- Joins the two plates of a swinging arm that carries an auger drive, on the line from the spindle to the arm's hinge.
- Datum: the spindle's axis and the lower plate's upper face.
- The upper plate's underside is 84 mm above the datum face.
- On the spindle side stands a tube, 160 in diameter up to 60 high, widening to 168 from 64 upward.
- On the hinge side stands a tube of 70 diameter, its axis 191 from the spindle's.
- An M8 screw ends level with the upper plate's underside, 91.5 from the spindle's axis and 4 beside the web's middle.
- Load: a pull of 45 kN along the spindle, passed on to the hinge.
- Outdoors; 40 a year.

With a web between them the two plates work as one I-beam and not as two thin leaves. The pull passes through it as shear, so a plain flat plate does the job.

The outline fills the space: 84 mm high and about 76 long, stepped on one side to follow the tube's collar, and straight where it meets the hinge tube.

The M8 screw would end against the web's top edge. A notch 8 mm deep, reaching 99.5 mm from the spindle's axis, clears it by 4 mm and leaves room for the tap.

That leaves 76 mm of height at the weakest place. In 20 mm S355 the shear is 45,000 / (76 × 20) = 30 MPa. The thickness also gives a broad foot for a fillet weld on each side. It is laser-cut and needs no machining.

CAD program (CadQuery, mm):

```python
"""Arm web."""

import math
import cadquery as cq

ROTARY_X = -245
ROTARY_T = 612
HINGE = (-66, 546)
ARM_T = 20
NECK_L = 84
NECK = [(160, 0), (160, NECK_L - 24), (168, NECK_L - 20), (168, NECK_L)]
HINGE_TUBE_D = 70
REDUCER_PCD = 183

TO_HINGE = cq.Vector(HINGE[0] - ROTARY_X, ROTARY_T - HINGE[1])


def make_arm_web():  # makes an I-beam of the swing arm and the neck flange
    end = TO_HINGE.Length - HINGE_TUBE_D / 2
    web = (
        cq.Workplane("XZ")
        .polyline([*[(d / 2, z) for d, z in NECK], (end, NECK_L), (end, 0)])
        .close()
        .extrude(ARM_T / 2, both=True)
    )
    window = (  # clears the tip of a reducer screw
        cq.Workplane("XZ")
        .moveTo(0, NECK_L - 8)
        .rect(REDUCER_PCD / 2 + 8, 16, centered=False)
        .extrude(ARM_T, both=True)
        .edges("|Y")
        .fillet(4)
    )
    return web.cut(window)


result = make_arm_web()
```
